This shaft, 600 a year, brings the motor's torque, 160 Nm at peak and up to 3,000 rpm, into a greased robot joint reducer and shares it between three planet gears of 72 teeth, module 1.5, 20 degrees, on an 81 mm radius. Depths count from the joint's output face: a 70 mm seal lip runs at 7 to 19, taper bearings of 60 mm bore sit at 24 to 41 and 98 to 115 (shoulder 65 mm at most), the planets at 137 to 149, and a 45 mm seal at 159 to 167. A coupling clamps a 45 h6 end that has to reach at least 213; alternatively a 28 mm shaft with an 8 mm key enters from the front.

An 81 mm centre distance and 72-tooth planets fix the sun at 36 teeth. I cut it on the shaft itself: its 50.25 mm root leaves over 7 mm of wall outside the keyway, and its 57 mm tips let both 60 mm bearings pass over from the rear. Each mesh carries 160 / 3 / 0.027 = 1.98 kN, about 290 MPa of root bending on the 12 mm face. That, and the seal tracks, call for 16MnCr5, turned from bar, hobbed, case-hardened and ground.

The keyway is broached right through. The 28 H7 fit ends at depth 80; behind it the bore opens to 28.5 mm, as room for the broach. The tail is the thinnest place, with 5.2 mm over the keyway, yet sees only about 14 MPa of torsion, counted as a tube bored out to the keyway's depth.

The hub steps from 70 to 65 mm over its last 3 mm, so the bearing's cage runs clear of it. Circlip grooves hold both bearings. The tail ends at 220.

The model, in CadQuery:

```python
"""Input shaft."""

import math
import cadquery as cq

BREAK = 0.5  # usual chamfer of a turned edge
LEAD = 1  # lead-in of seats and bores
CORNER, NECK = -0.5, -1  # in a section, a negative edge is a radius
M5 = {30: 0.015, 60: 0.02, 240: 0.035}  # over size of a bearing's seat on a shaft
HUB_D, HUB_FRONT = 70, 6
TAIL_D = 45
MODULE = 1.5
SUN_TEETH = 36
PRESSURE = 20
BACKLASH = 0.05
SUN_D = MODULE * (SUN_TEETH + 2)
PLANET_FRONT = 137
PLANET_BACK = 149
SUN_FRONT, SUN_BACK, SUN_NECK_D = PLANET_FRONT - 1, PLANET_BACK + 1, 48
INPUT_BEARING = dict(bore=60, od=85, width=17, cone=17, cup=14, roller=5.5, rollers=32, angle=12.5, lean=11.6)  # 32912
SEAT_D = INPUT_BEARING["bore"] + M5[INPUT_BEARING["bore"]]
INPUT_CUP_FRONT = 24
INPUT_CUP_BACK = 115
ABUTMENT_D, HUB_BACK = 65, INPUT_CUP_FRONT - 3  # the hub steps down to the shoulder that the 32912's small end allows, clear of its cage
INPUT_CONE_FRONT, INPUT_CONE_BACK = INPUT_CUP_FRONT + INPUT_BEARING["width"], INPUT_CUP_BACK - INPUT_BEARING["width"]
SHAFT_CLIP = dict(t=2, groove=57, slot=2.15, lug=7.4, wide=5.8, hole=2.5, gap=6.3)
BORE_D, KEY_W, KEY_DEPTH, KEY_CORNER = 28, 8, 3.3, 0.5  # corners rounder than the standard's, for the quench; a standard key clears them
BORE_BACK, BORE_RELIEF_D = 80, 28.5  # behind the fit the bore is only room for the broach
SHAFT_BACK = 220  # the tail, 45 h6, stands out of the cover for the clamp hub of the host's bellows coupling
INPUT_SHAFT = [
    (BORE_D, HUB_FRONT, BREAK), (HUB_D, HUB_FRONT, LEAD), (HUB_D, HUB_BACK, BREAK), (ABUTMENT_D, HUB_BACK, CORNER),
    (ABUTMENT_D, INPUT_CUP_FRONT, BREAK), (SEAT_D, INPUT_CUP_FRONT, CORNER), (SEAT_D, INPUT_CUP_BACK, LEAD),
    (SUN_NECK_D, INPUT_CUP_BACK, NECK), (SUN_NECK_D, SUN_FRONT, NECK), (SUN_D, SUN_FRONT), (SUN_D, SUN_BACK, BREAK), (TAIL_D, SUN_BACK, CORNER),
    (TAIL_D, SHAFT_BACK, LEAD), (BORE_RELIEF_D, SHAFT_BACK, BREAK), (BORE_RELIEF_D, BORE_BACK), (BORE_D, BORE_BACK)]
SHAFT_GROOVES = [(SHAFT_CLIP["groove"], INPUT_CONE_FRONT + SHAFT_CLIP["t"] - SHAFT_CLIP["slot"], SHAFT_CLIP["slot"]),
                 (SHAFT_CLIP["groove"], INPUT_CONE_BACK - SHAFT_CLIP["t"], SHAFT_CLIP["slot"])]


def polar(radius, angle):
    return radius * math.cos(math.radians(angle)), radius * math.sin(math.radians(angle))


def half_section(corners):
    """The face to revolve about z, with its chamfers and radii."""
    points = [cq.Vector(d / 2, z) for d, z, *_ in corners]
    section = cq.Workplane("XZ").moveTo(points[-1].x, points[-1].y)  # the last corner is sharp
    for i, (_, _, *edge) in enumerate(corners[:-1]):
        corner = points[i]
        if not edge:
            section = section.lineTo(corner.x, corner.y)
            continue
        size = abs(edge[0])
        start = corner + (points[i - 1] - corner).normalized() * size
        end = corner + (points[i + 1] - corner).normalized() * size
        section = section.lineTo(start.x, start.y)
        if edge[0] > 0:
            section = section.lineTo(end.x, end.y)
        else:
            section = section.tangentArcPoint((end.x, end.y), relative=False)
    return section.close()


def involute_outline(plane, module, teeth, pressure, root_d, tip_d, thin):
    """Involute teeth, the first on +x, thinned by so much on the pitch circle."""
    pitch = module * teeth / 2
    base = pitch * math.cos(math.radians(pressure))

    def half_angle(r):
        lean, at_pitch = math.acos(base / r), math.radians(pressure)
        return math.degrees((math.pi * module / 2 - thin) / (2 * pitch) + math.tan(at_pitch) - at_pitch - math.tan(lean) + lean)

    foot = max(root_d / 2 + module / 6, base)
    flank = [(r, half_angle(r)) for r in (foot + (tip_d / 2 - foot) * k / 4 for k in range(5))]
    step = 360 / teeth
    outline = plane.moveTo(*polar(foot, -flank[0][1]))
    for k in range(teeth):
        mid = k * step
        outline = (
            outline
            .spline([polar(r, mid - half) for r, half in flank[1:]], includeCurrent=True)
            .threePointArc(polar(tip_d / 2, mid), polar(tip_d / 2, mid + flank[-1][1]))
            .spline([polar(r, mid + half) for r, half in reversed(flank[:-1])], includeCurrent=True)
            .threePointArc(polar(root_d / 2, mid + step / 2), polar(foot, mid + step - flank[0][1]))
        )
    return outline.close()


def gear_gaps(module, teeth, pressure, blank_d, thin, front, width):
    """What a hob takes out of a blank."""
    plane = cq.Workplane("XY", origin=(0, 0, front))
    gear = involute_outline(plane, module, teeth, pressure, module * (teeth - 2.5), blank_d + module / 5, thin).extrude(width)
    return cq.Workplane("XY", origin=(0, 0, front)).circle(blank_d / 2 + module).extrude(width).cut(gear)


shaft = half_section(INPUT_SHAFT).revolve(360, (0, 0, 0), (0, 1, 0))
for floor, front, width in SHAFT_GROOVES:
    shaft = shaft.cut(cq.Workplane("XY", origin=(0, 0, front)).circle(HUB_D / 2).circle(floor / 2).extrude(width))
shaft = shaft.cut(gear_gaps(MODULE, SUN_TEETH, PRESSURE, SUN_D, BACKLASH, SUN_FRONT, SUN_BACK - SUN_FRONT))
keyway = (
    cq.Workplane("XY", origin=(0, 0, HUB_FRONT))
    .box(BORE_D / 2 + KEY_DEPTH, KEY_W, SHAFT_BACK - HUB_FRONT, centered=(False, True, False))
    .edges("|Z").fillet(KEY_CORNER)
)

result = shaft.cut(keyway)
```
